In the nylon backing plate of an orbital polisher, a ball bearing of 42 mm outside diameter sits in an open-topped pocket, and something must keep its outer ring there when the press fit eases. The ring's face stands 0.3 mm above the hub around it and its inner edge is at 37 mm diameter; the hub offers four 3.3 mm pilot holes on a 54 mm circle. A 29.5 mm steel hub turns through the middle, and a balance weight sweeps past 4.5 mm above the ring. Tipping the tool sends 9 N m through the bearing, damp and wax reach the place, and 60,000 are needed yearly.

Tilting the bearing works like a pair of forces across the ring: 9 N m over about 40 mm is some 220 N, pushing up on one side. I hold it with a flat plate of 3 mm DC01 steel. A 38 mm opening lets it overlap the ring by 2 mm all round and leaves over 4 mm to the turning hub.

Because the ring stands proud, the screws pull the plate down onto the ring before it can reach the nylon, so the clamp does not depend on the pocket's fit. Only 1.5 mm remains under the passing weight. A 4 mm pan head would strike it, so the four holes are countersunk to 8 mm.

The outline is a 52 mm disc with four 14 mm lugs, blended at 3 mm; material stands only where a screw needs it. It is pierced and blanked in one die, countersunk, tumbled and zinc-plated against the damp.

CAD program (CadQuery, mm):

```python
"""Bearing retainer."""

import math

import cadquery as cq

OUTER_LAND = 38
RETAINER_D, RETAINER_T, RETAINER_PCD, RETAINER_LUG, RETAINER_HOLE, COUNTERSINK = 52, 3, 54, 14, 4.5, 8


def retainer_blank():
    lugs = (
        cq.Workplane("XY")
        .polarArray(RETAINER_PCD / 2, 0, 360, 4)
        .circle(RETAINER_LUG / 2)
        .extrude(RETAINER_T)
    )
    return (
        cq.Workplane("XY")
        .circle(RETAINER_D / 2)
        .extrude(RETAINER_T)
        .union(lugs)
        # the corners where the lugs meet the disc
        .edges("|Z")
        .filter(lambda e: math.hypot(e.Center().x, e.Center().y) < RETAINER_PCD / 2)
        .fillet(3)
    )


result = (
    retainer_blank()
    .faces(">Z")
    .workplane(origin=(0, 0, RETAINER_T))
    .hole(OUTER_LAND)
    .faces(">Z")
    .workplane(origin=(0, 0, RETAINER_T))
    .polarArray(RETAINER_PCD / 2, 0, 360, 4)
    .cskHole(RETAINER_HOLE, COUNTERSINK, 90)
)
```
